Brackets hold an overhead walkway on the side of a steel girder, and this part lies between a bracket's sloping brace and the girder. The girder offers only the upright edge of a 10 mm thick rib; the brace is a 30 × 30 × 3 mm square tube that rises outward at 38°, and its upright cut end, 30 mm wide and 38 mm high, is centred on that edge. With a fitter's 1.5 kN on the walkway's edge the brace pushes inward with 3.2 kN and down with 2.5 kN; the shop needs 320 a year.

The tube's side walls lie 12 to 15 mm from its middle, but the rib reaches only 5 mm. Welded straight on, both walls would hang in the air. A small plate bridges the difference.

It is 60 × 76 mm, so 15 mm at each side and 19 mm above and below the tube stay free for a fillet weld all round. At the back, the rib's edge is welded along both its sides.

Each side wall pushes with 1.6 kN about 8.5 mm off the rib. Over the 38 mm of contact, 6 mm of S235 bends with 1,600 × 8.5 / (38 × 6² / 6) = 60 MPa.

There are no holes and no bends, so at 320 a year the laser cuts them from the gaps of larger sheets.

CAD program (OpenSCAD, mm):

```openscad
// Knee foot.

$fn = 96;

KNEE_FOOT = [60, 76, 6];

// A rectangular plate.
module plate(size) {
    cube(size, center = true);
}

plate(KNEE_FOOT);
```
